- Holds a 27 mm cable bundle to a moving robot arm, between two free loops of the harness.
- Datum: the pad's surface, with the bundle's centre line above it. There is one raised pad under each foot; between the two, which stand 36 mm apart, the casting lies at least 4 mm lower.
- The bundle lies in a split rubber grommet, 34.8 mm wide and 31.8 mm high when free. It must be squeezed slightly to grip.
- The grommet has a lip at each end, 20.2 mm apart, to stop it sliding.
- The arm has four M6 threads: 30 mm to each side of the centre line, in two rows 26 mm apart. The first row lies under the grommet's middle.
- Allow 50 N from the harness in any direction, reversing.
- Dust and wash water.
- Three per robot: 3,000 a year.

A hat-shaped strap does the job: two legs and a roof round the grommet, and a foot on each side. It is cut from 2 mm DC01 by laser, bent and zinc-plated. Under each strap lies a flat plate of the same sheet and finish. The plate is a piece of its own, also three per robot; the program builds the strap, which stands on it.

Inside, the strap is 34 mm wide and 31 mm high above the plate. It squeezes the grommet by 0.8 mm across and 0.8 mm in height. The height needs the plate: without a floor, the grommet hangs between the two pads, over a gap of at least 4 mm, isn't squeezed in height at all, and only friction on the legs holds it against a push toward the arm. The plate has the strap's outline as seen from above, 80 × 46 mm with a recess 46 mm wide and 26 mm long between the feet, and its four screw holes. If the harness pushes with 50 N, the plate bends between the pads under 50 N × 36 mm / 4 on a section of 20 × 2 mm, which is 34 MPa. The bundle's centre line lies 17.5 mm above the pads, and M6 × 12 screws reach 8 mm into the arm. The strap is 20 mm wide and drops between the lips with 0.2 mm to spare.

Only the feet run on to the second row of screws; the strap itself ends at the lip. If the harness lifts with 50 N, each foot bends under 25 N × 12 mm on a section of 20 × 2 mm, which is 23 MPa. The holes are 6.6 mm. Two 4.5 mm eyes in the roof stand 16 mm apart.

The part in FreeCAD (millimetres):

```python
"""Cable clamp."""

import FreeCAD as App
import Part
from FreeCAD import Vector

CLEARANCE = {3: 3.4, 4: 4.5, 5: 5.5, 6: 6.6, 8: 9, 10: 11, 12: 13.5, 16: 18.5}

CLAMP_WIDTH = 20
CLAMP_FOOT = 17
CLAMP_EYES = (4.5, 16)
BUNDLE = 27

# A clamp over a split grommet, which it squeezes onto a bundle of that diameter
span = 60
rows = (0, 26)  # of screws, along the bundle
height = BUNDLE + 4
leg, tip = (BUNDLE + 7) / 2, span / 2 + 10
edge = CLAMP_WIDTH / 2

# Sheet bent about lines along y
thickness = 2
radius = 2


def drawn(outline, y):
    """A face of lines and tangent arcs through square corners (x, z, radius)."""
    points = [Vector(x, y, z) for x, z, r in outline]
    edges, corners = [], []
    for i, (x, z, r) in enumerate(outline):
        here = points[i]
        back = (points[i - 1] - here).normalize()
        ahead = (points[(i + 1) % len(points)] - here).normalize()
        start, end = here + back * r, here + ahead * r
        corners.append((start, end))
        if i:
            edges.append(Part.LineSegment(corners[i - 1][1], start).toShape())
        if r:
            inward = back + ahead
            centre = here + inward * r
            middle = centre - inward.normalize() * r
            edges.append(Part.Arc(start, middle, end).toShape())
    edges.append(Part.LineSegment(corners[-1][1], corners[0][0]).toShape())
    return Part.Face(Part.Wire(edges))


# The edge of the bent sheet as an outline
outer = radius + thickness
under = [
    (-tip, 0, 0),
    (-leg, 0, outer),
    (-leg, height, radius),
    (leg, height, radius),
    (leg, 0, outer),
    (tip, 0, 0),
]
over = [
    (tip, thickness, 0),
    (leg + thickness, thickness, radius),
    (leg + thickness, height + thickness, outer),
    (-leg - thickness, height + thickness, outer),
    (-leg - thickness, thickness, radius),
    (-tip, thickness, 0),
]

# it stands on a separate flat plate, whose top is z = 0
clamp = drawn(under + over, -edge).extrude(Vector(0, rows[-1] + 2 * edge, 0))

# only the feet run on to a second row
clamp = clamp.cut(Part.makeBox(
    2 * (tip - CLAMP_FOOT), rows[-1] + CLAMP_WIDTH - edge, 2 * height,
    Vector(CLAMP_FOOT - tip, edge, 0)))

holes = [
    Part.makeCylinder(CLEARANCE[6] / 2, thickness + 2, Vector(s * span / 2, row, -1))
    for row in rows for s in (1, -1)
]
holes += [
    Part.makeCylinder(CLAMP_EYES[0] / 2, thickness + 2, Vector(s * CLAMP_EYES[1] / 2, 0, height - 1))
    for s in (1, -1)
]

result = clamp.cut(holes).removeSplitter()
Part.show(result)
```
